Two cross shafts raise and lower a mower's cutting deck, and each shaft end turns in a bearing that this part holds below the frame. From the shaft's axis, the flat underside of a 30 mm wide frame rail lies 24 mm up; the bearing is a flanged bronze bush of 20 mm outside diameter with a 10 mm body, and it must line up with its partner on the other rail, some 660 mm away. When the mower backs into a stump one bearing takes up to 4 kN along the machine; 400 are needed a year, and they live in wet clippings.

Backing into a stump pushes the bearing along the machine, so the plate stands lengthwise under the rail and takes the load in its own plane. It is laser cut from 6 mm S235 and welded on.

The foot is 48 mm long. Bending there is 4,000 × 24 = 96 N m on a section modulus of 6 × 48² / 6 = 2,304 mm³, or 42 MPa. The sides taper from the foot to a round end of 17 mm radius, which leaves 7 mm of steel round the 20 mm seat for the pressed bush.

Welding pulls plates out of line, and two bushes 660 mm apart would then bind the shaft. The seat is therefore cut undersize, then drilled and reamed in line with its partner once the frame is welded. Only the sleeves of the two track tensioners are welded on after that, since they would cover the rear pair's axis and keep the reamer out.

The part in build123d (millimetres):

```python
"""Shaft hanger, drawn upside down: origin on the shaft's axis, foot toward -y."""

from math import acos, atan2, cos, degrees, hypot, radians, sin
from build123d import *

PLATE = 6
TUBE = 30
FRAME_TOP = 274
FRAME_UNDER = FRAME_TOP - TUBE
PIVOT_Z = 220
BUSH_D = 20


def polar(r, angle):
    return r * cos(radians(angle)), r * sin(radians(angle))


thickness = PLATE
height = FRAME_UNDER - PIVOT_Z
half_base = 24
hole = BUSH_D
nose = 17

with BuildPart() as piece:
    with BuildSketch():
        reach = hypot(half_base, height)
        touch = polar(nose, degrees(atan2(-height, half_base) + acos(nose / reach)))
        Polygon((-half_base, -height), (half_base, -height), touch, (-touch[0], touch[1]), align=None)
        Circle(nose)
        Circle(hole / 2, mode=Mode.SUBTRACT)
    extrude(amount=thickness)

result = piece.part
```
